- Stops light from leaking inside a robot's visor from a distance sensor's emitter straight into its receiver.
- The sensor is 4.4 × 2.4 mm and stands 1 mm high on a flat board, which is the datum.
- Its two optical openings lie 3 mm apart along its length; the field of view is 18°.
- The visor's inner face lies 0.7 mm in front of the sensor and leans 5° to it, across the short side.
- The visor is lowered into place afterwards and can't be adjusted.
- Pressure on the sensor should stay light.
- Warm, dry air, up to about 60 °C.
- 60,000 a year.

The gap to the visor varies with the lean and with moulding errors, so the light barrier has to be soft. I press it in black EPDM rubber as a block of 6.6 × 4.4 × 1.9 mm.

A pocket 1 mm deep slips over the sensor. It fits the 2.4 mm width closely and leaves 0.3 mm at each end. In front of the sensor remain 0.9 mm of rubber against a gap of 0.7 mm, so the middle is squeezed by about 0.2 mm. The 5° lean takes up nearly all of that at the far edge, 2.2 mm from the middle; between the openings the rubber still presses.

Each opening looks through its own 1.8 mm hole. Seen from the middle of an opening, the hole is clear to 45° on each side, far outside the field. The wall between the holes is 1.2 mm thick and parts the two light paths.

The model, in FreeCAD:

```python
"""Sensor boot. Sits on the obstacle sensor, and presses on the visor."""

import FreeCAD as App
import Part
from FreeCAD import Vector

SENSOR_L, SENSOR_W, SENSOR_H = 4.4, 2.4, 1  # time-of-flight sensor VL53L4CX: from 10 mm, with a field of 18 degrees
BOOT_T = 1.9
BOOT_HOLE = 1.8
BOOT_HOLES = 3


def centred_box(length, width, height, z):
    return Part.makeBox(length, width, height, Vector(-length / 2, -width / 2, z))


boot = centred_box(SENSOR_L + 2.2, SENSOR_W + 2, BOOT_T, 0)
upright = [e for e in boot.Edges if e.BoundBox.ZLength > BOOT_T / 2]
boot = boot.makeFillet(1, upright)

holes = [
    Part.makeCylinder(BOOT_HOLE / 2, BOOT_T + 2, Vector(x, 0, -1))
    for x in (-BOOT_HOLES / 2, BOOT_HOLES / 2)
]
boot = boot.cut(holes)
boot = boot.cut(centred_box(SENSOR_L + 0.6, SENSOR_W, 2 * SENSOR_H, -SENSOR_H))

result = boot.removeSplitter()
Part.show(result)
```
